This box holds a drone's six lithium cells and slides into the fuselage from behind. Take x from its middle, y aft from its front and z up from its underside. Guide ribs in the bay leave 40.4 mm of width at the top. The cells form a block 32 x 73 x 44.4 mm from y 2, z 1.2. A board 35.2 mm wide and 1.6 mm thick stands behind them from y 77.2, up to z 42.8. A lid closes the box at z 48.2, with lugs inside the rear wall for M1.6 screws at x ±12.6, z 44.7. The rear wall, at y 84.3, passes a button at x 6, z 6, four lights beside it and a flat lead 12 mm wide from z 22, already soldered to the board; its strap, 14 mm wide, runs up outside the wall from z 20.5. Side latches, slanted parallelograms within y 28.5 to 58.7 and z 3.5 to 15.9, need 2.5 mm of depth; two rubber feet have 2 mm pegs at x ±17, y 74 and 79.5. Landings load the feet. 200,000 a year.

Lithium cells call for a flame-retardant plastic, and a dropped pack for a tough one, so I take V0 polycarbonate. The box is moulded round one core, with slides for the two sides and the rear wall.

It is 40.2 mm wide, which leaves 0.1 mm a side in the guides. Front and side walls are 1.4 mm, the floor 1.2 mm, and the rear wall 2.2 mm, because the lead's strap lies in a recess 0.8 mm deep there. Each latch recess would cut through the side, so the wall steps inward behind it and keeps 1.1 mm, still clear of the cells by 0.36 mm at the floor and 0.5 mm at the step's top. The step is a rectangle but the recess slants, so two corners of each step would be solid, 3.5 mm thick beside 1.4 mm walls, as would a bar 3.3 mm high between the recess and the underside; all would sink or hold voids. The side slides therefore core the corners and the bar from outside, 2.1 mm deep, which leaves 1.4 to 1.5 mm behind the pockets. They keep 1.2 mm beside the recess and inside the step's edges, past which a pocket would break into the box. The bar and the lower corner share one pocket, which is open below: the underside's edge is bevelled, and a 1.2 mm wall left there would run out to 0.2 mm at the side. One spot stays thick: the recess's upper rear corner is rounded to 1.7 mm, which leaves 3 mm of solid plastic between it and the step's corner, too narrow for a pocket. Before the mould is cut, that corner of the recess must be drawn with a radius of 0.5 mm, which brings the spot to 2.2 mm.

The lead's opening runs up to the rim. Cells, board and lead can then be wired in the open and lowered in as one. The board slides down between ribs 1.7 mm apart, which reach 16 mm up from the floor. The feet's four peg holes go through the floor, and the bonded feet close them.

The part in CadQuery (millimetres):

```python
"""Battery case, drawn in the fuselage's axes: the box's front is at y -48 and its underside at z 25.5, so the brief's y is y + 48 here and its z is z - 25.5."""

import math
import cadquery as cq

DRAFT = 0.6
M16_HEAD = 2.8
M16_CLEAR = 1.8
PACK_X, PACK_U, PACK_W, LID_W = 20.1, (-48, 36.3), (25.5, 77.5), 73.7
PACK_WALL, PACK_BACK, PACK_TAPER = 1.4, 2.2, 0.15
PACK_FLOOR = PACK_W[0] + 1.2
PACK_SCREW = (12.6, 70.2)
STRAP_X = 7
STRAP_W = 46
STRAP_SUNK = 0.8
LEAD_X = 6
LEAD_W = (47.5, 52.5)
LATCH = [(-19.5, 29, 1), (-11.2, 41.4, 1), (10.7, 41.4, 1.5), (1.5, 29, 1.5)]
LATCH_FLOOR = 17.6
# Pockets round the latch's recess, in y and z: the step's upper corner, and its lower corner with the bar under the recess, open below
CORE_FLOOR = 17.9
CORES = [[(-19.7, 31.4, 0.3), (-19.7, 41.6, 0.3), (-12.9, 41.6, 0.3)], [(-19.7, 24.5), (-19.7, 27.5, 0.3), (2.3, 27.5, 0.3), (10.9, 39.2, 0.3), (10.9, 24.5)]]
FOOT_X = 17
BMS_U = 29.2
BMS_T = 1.6
BMS_GUIDE_X = 16.7
BUTTON_AT, LEVEL_LIGHTS = (6, 31.5), (-1.5, -4.5, -7.5, -10.5)


def shrunk(corners, inset):
    """A polygon (a, b, corner radius) moved inward."""
    points = [cq.Vector(*c[:2]) for c in corners]
    turn = math.copysign(1, sum(p.cross(q).z for p, q in zip(points, points[1:] + points[:1])))
    out = []
    for k, p in enumerate(points):
        d0, d1 = (p - points[k - 1]).normalized(), (points[(k + 1) % len(points)] - p).normalized()
        q = p + cq.Vector(-d0.y - d1.y, d0.x + d1.x) * (turn * inset / (1 + d0.dot(d1)))
        radius = corners[k][2] if len(corners[k]) > 2 else 0
        out.append((q.x, q.y, radius and max(radius - inset * turn * math.copysign(1, d0.cross(d1).z), 0.2)))
    return out


def outline(axis, t, corners, inset=0.0):
    """A polygon with rounded corners, square to the axis."""
    corners = shrunk(corners, inset)
    points = [cq.Vector(a, b) for a, b, _ in corners]
    plane = {"x": "YZ", "y": "XZ", "z": "XY"}[axis]
    sketch = cq.Workplane(plane).workplane(offset=-t if axis == "y" else t)
    for k, (p, (_, _, radius)) in enumerate(zip(points, corners)):
        back, on = (points[k - 1] - p).normalized(), (points[(k + 1) % len(points)] - p).normalized()
        half = math.acos(max(-1, min(1, back.dot(on)))) / 2
        reach = radius / math.tan(half)
        start, end = p + back * reach, p + on * reach
        sketch = sketch.lineTo(start.x, start.y) if k else sketch.moveTo(start.x, start.y)
        if radius:
            middle = p + (back + on).normalized() * (radius / math.sin(half) - radius)
            sketch = sketch.threePointArc((middle.x, middle.y), (end.x, end.y))
    return sketch.close().val()


def prism(axis, corners, *levels):
    """The polygon drawn along the axis through levels: t, or (t, inset) for draft and chamfers."""
    levels = [level if isinstance(level, tuple) else (level, 0) for level in levels]
    return cq.Workplane(obj=cq.Solid.makeLoft([outline(axis, t, corners, inset) for t, inset in levels], True))


def rect(a0, a1, b0, b1, radius=0):
    return [(a0, b0, radius), (a1, b0, radius), (a1, b1, radius), (a0, b1, radius)]


def pair(shape):
    """A feature of the left side with its mirror image."""
    return shape.mirror("YZ", union=True)


def pack_outline():
    return rect(-PACK_X, PACK_X, *PACK_U, 2.6)


def pack_room():
    corners = rect(-PACK_X + PACK_WALL, PACK_X - PACK_WALL, PACK_U[0] + PACK_WALL, PACK_U[1] - PACK_BACK, 1.4)
    room = prism("z", corners, (LID_W + 0.01, -0.1), (PACK_FLOOR, 0.35))
    pad = prism("z", rect(LATCH_FLOOR - 1.1, 25, LATCH[0][0] - 1.4, LATCH[2][0] + 1.4), (PACK_W[0], -0.15), (LATCH[1][1] + 1.4, 0))
    return room.cut(pair(pad))


def foot_pegs():
    return [(s * FOOT_X, u) for s in (-1, 1) for u in (26, 31.5)]


def strap_recess():
    return prism("y", rect(-STRAP_X - 0.6, STRAP_X + 0.6, STRAP_W - 0.6, 85, 2.6), PACK_U[1] - STRAP_SUNK, (PACK_U[1] + 1, -0.03))


def lead_notch():
    """Open to the rim, so that cells, board and lead go in ready wired; the lead's strap closes it."""
    return prism("y", [(-LEAD_X - 0.05, LEAD_W[0] - 0.05, 1.4), (LEAD_X + 0.05, LEAD_W[0] - 0.05, 1.4), (LEAD_X + 0.3, LID_W + 1), (-LEAD_X - 0.3, LID_W + 1)], PACK_U[1] - PACK_BACK - 1, (PACK_U[1] + 1, -0.04))


u = PACK_U[1]
case = prism("z", pack_outline(), (PACK_W[0], 1.1), (PACK_W[0] + 1, PACK_TAPER), (LID_W, 0))
case = case.cut(pack_room()).cut(strap_recess())
case = case.cut(pair(prism("x", LATCH, (LATCH_FLOOR, -0.2), (PACK_X + 1, -0.25))))
for core in CORES:  # cores the step's two solid corners and the bar; the recess's upper rear corner stays thick
    case = case.cut(pair(prism("x", core, CORE_FLOOR, (PACK_X + 1, -0.05))))
case = case.cut(pair(prism("x", [(-33, 29, 1.2), (-33, 67.6, 2), (3, 67.6, 1.2)], PACK_X - 0.22, PACK_X + 1)))
case = case.cut(pair(prism("x", rect(4, 20, 65.5, 71.5, 1), PACK_X - 0.14, PACK_X + 1)))

back = cq.Workplane("XZ", origin=(0, u + 1, 0))
x, w = PACK_SCREW
screws = back.pushPoints([(-x, w), (x, w)])
case = case.cut(screws.circle(M16_CLEAR / 2).extrude(5))
case = case.cut(back.pushPoints([(-x, w), (x, w)]).circle((M16_HEAD + 0.3) / 2).extrude(1.9))
case = case.cut(lead_notch())

# the board slides down between these ribs
ribs = (
    cq.Workplane("XY", origin=(0, 0, PACK_FLOOR - 0.1))
    .pushPoints([(s * (BMS_GUIDE_X + PACK_X - 0.8) / 2, u0 + 0.6) for s in (-1, 1) for u0 in (BMS_U - 1.25, BMS_U + BMS_T + 0.05)])
    .rect(PACK_X - 0.8 - BMS_GUIDE_X, 1.2)
    .extrude(16.1, taper=DRAFT)
)
case = case.union(ribs)

# The button and the four level lights
button = (
    cq.Workplane("XZ", origin=(0, u + 1, 0))
    .center(*BUTTON_AT)
    .rect(8.3, 3.5)
    .extrude(PACK_BACK + 1.6)
    .edges("|Y")
    .fillet(1.6)
)
lights = (
    cq.Workplane("XZ", origin=(0, u + 1, 0))
    .pushPoints([(x, BUTTON_AT[1]) for x in LEVEL_LIGHTS])
    .circle(0.6)
    .extrude(PACK_BACK + 1.6)
)
case = case.cut(button).cut(lights)
case = case.cut(cq.Workplane("XY", origin=(0, 0, PACK_W[0] - 1)).pushPoints(foot_pegs()).circle(1).extrude(2.3))

result = case
```
